Cables pass up the middle of a robot's turning joint, and this piece keeps them apart from the greased gears round them. It is fixed to the reducer's stationary face, which looks down and has a 65.1 mm hole and four M5 threads on an 82 mm circle; below it there is a free space 130 mm across. Measured upward from that face, a gear with a 68 mm bore spins round the piece, and a lip seal for a 65 mm shaft, held in the turning part, runs on it from 114 to 124 mm. The cables make a bundle of 20 mm when tied, but lie loose and twist by 170° each way. The seal turns at up to 200°/s. 800 a year.

The seal and the reducer's hole fix the outside at 65 mm, which clears the spinning gear by 1.5 mm all round. I bore it to 58 mm: a wall of 3.5 mm is enough for a tube that carries no load, and loose strands get as much room as possible to twist.

The tube rises 128 mm, 4 mm past the seal. A lip for a 65 mm shaft wants a taper of 15–30° that starts from about 61 mm, or it can catch on the end and be cut. A 1 mm chamfer at 45° would start from 63 mm, 2 mm too wide, and be at least 15° too steep. So the end has a taper 2 mm deep on the radius and 3.5 mm long, about 30°, which fits in the 4 mm past the seal. A flange 95 mm across and 5 mm thick holds it from below and leaves metal outside the four screw heads. Grease can creep down between the tube and the reducer's hole, so the flange is set in liquid gasket.

It is turned in C45, which can be induction-hardened where the lip runs; a soft track would wear a groove and let grease down onto the cables. The outside is then plunge-ground and the tube blackened.

The model, in FreeCAD:

```python
"""Cable tube."""

import math
import FreeCAD as App
import Part
from FreeCAD import Vector


def polar(radius, angle):
    return radius * math.cos(math.radians(angle)), radius * math.sin(math.radians(angle))


def circle_of(radius, count, start=0):
    return [polar(radius, start + 360 * k / count) for k in range(count)]


CLEARANCE = {3: 3.4, 4: 4.5, 5: 5.5, 6: 6.6, 8: 9, 10: 11, 12: 13.5, 16: 18}
TUBE_SPOTS = circle_of(41, 4, 45)
TUBE_D, TUBE_L = 65, 128  # the cable tube, on whose upper end the lip seal runs
LIP_TAPER = (2, 3.5)  # depth on the radius and length of the taper that the seal's lip slides up


def turned(profile):
    """Revolves corners (radius, z) about the z axis."""
    points = [Vector(radius, 0, z) for radius, z in profile]
    face = Part.Face(Part.makePolygon(points + points[:1]))
    return face.revolve(Vector(0, 0, 0), Vector(0, 0, 1), 360)


def screw_holes(part, spots, size, grip, level):
    """Clearance holes under the screws' heads, upwards from a level."""
    holes = [Part.makeCylinder(CLEARANCE[size] / 2, grip, Vector(x, y, level)) for x, y in spots]
    return part.cut(holes)


def make_cable_tube():
    r, (depth, length) = TUBE_D / 2, LIP_TAPER
    flange_r, bore_r, edge = 95 / 2, 58 / 2, 1
    part = turned([
        (bore_r + edge, -5),
        (flange_r - edge, -5),
        (flange_r, -5 + edge),
        (flange_r, -edge),
        (flange_r - edge, 0),
        (r, 0),
        (r, TUBE_L - length),
        (r - depth, TUBE_L),
        (bore_r + edge, TUBE_L),
        (bore_r, TUBE_L - edge),
        (bore_r, -5 + edge),
    ])
    return screw_holes(part, TUBE_SPOTS, 5, 5, -5)


result = make_cable_tube()
Part.show(result)
```
